An electric cylinder's rod pushes a universal joint. One piece has to connect the two, and it is yours to design. Depths are from the joint's face, down toward the rod.

- Joint: a yoke with a 98 mm round flange, a spigot 49.94 mm across and 2 mm high, and four M8 threads 10 mm deep at ±22 and ±34 mm from the axis.
- Rod: 32 mm across, its end face 28 mm down, tapped M27 × 2 for 33 mm.
- A lock nut, 41 mm across flats and 13.5 mm thick, sits against the rod's end.
- The joint comes off whole, by screws reached from the rod's side.
- Load: up to 11.5 kN along the rod, push or pull.
- Every millimetre between joint and rod makes the closed leg longer.
- Indoor use, 180 pieces yearly.

Length is the scarce thing here, so the flange is only as thick as its screws need. Under each M8 head 6 mm of steel is left, and the 8 mm head is sunk flush. That makes 14 mm. An M8 × 16 screw then fills the yoke's 10 mm of thread. The lock nut fits in the 14 mm that remains above the rod.

Flange and stud are turned in one piece from C45, so no joint between them can loosen. The zinc coat guards against rust.

The M27 × 2 stud is 43 mm long and enters the rod by 29 mm, short of the thread's end. Its thinnest place is a 24 mm neck under the flange: 11.5 kN / 452 mm² = 25 MPa.

A recess 50 mm across and 2.5 mm deep takes the yoke's spigot and keeps rod and joint on one axis. The flange matches the yoke at 98 mm, and the screw heads lie outside the lock nut.

The part in build123d (millimetres):

```python
"""Rod flange. z = 0 is the flange's underside; the joint's face is at z = 14, and the stud points down toward the rod."""

from build123d import *

YOKE_D = 98
YOKE_HOLES = [(x, y) for x in (-22, 22) for y in (-34, 34)]
YOKE_GRIP = 6  # left under the heads of its four M8 screws, which come from behind the flange
PILOT_D = 50
RECESS_H = 2.5
ROD_M = 27
FLANGE_T = 14
STUD_L = 43
CLEAR = {3: 3.4, 4: 4.5, 5: 5.5, 6: 6.6, 8: 9}
COUNTERBORE = {6: (11, 6.5), 8: (14, 8.5)}


def half_section(points):
    """The sketch of a turned shape, from (diameter, z)."""
    with BuildSketch(Plane.XZ) as section:
        Polygon(*[(d / 2, z) for d, z in points], align=None)
    return section.sketch


def yoke_screw_hole(thick):
    """A counterbored hole for a yoke's screw, down from the yoke's face at z = 0."""
    with BuildPart() as hole:
        revolve(half_section([(0, 0), (CLEAR[8], 0), (CLEAR[8], -YOKE_GRIP), (COUNTERBORE[8][0], -YOKE_GRIP), (COUNTERBORE[8][0], -thick), (0, -thick)]), Axis.Z)
    return hole.part


def recess():
    """The seat of a yoke's spigot, down from z = 0, with its lead-in."""
    with BuildPart() as seat:
        revolve(half_section([(0, 0), (PILOT_D + 1, 0), (PILOT_D, -0.5), (PILOT_D, -RECESS_H), (0, -RECESS_H)]), Axis.Z)
    return seat.part


with BuildPart() as flange:
    revolve(half_section([(0, FLANGE_T), (YOKE_D - 1, FLANGE_T), (YOKE_D, FLANGE_T - 0.5), (YOKE_D, 0.5), (YOKE_D - 1, 0), (ROD_M - 3, 0), (ROD_M - 3, -4), (ROD_M, -4),
                          (ROD_M, 1.5 - STUD_L), (ROD_M - 3, -STUD_L), (0, -STUD_L)]), Axis.Z)
    with Locations((0, 0, FLANGE_T)):
        add(recess(), mode=Mode.SUBTRACT)
        with Locations(*YOKE_HOLES):
            add(yoke_screw_hole(FLANGE_T), mode=Mode.SUBTRACT)

result = flange.part
```
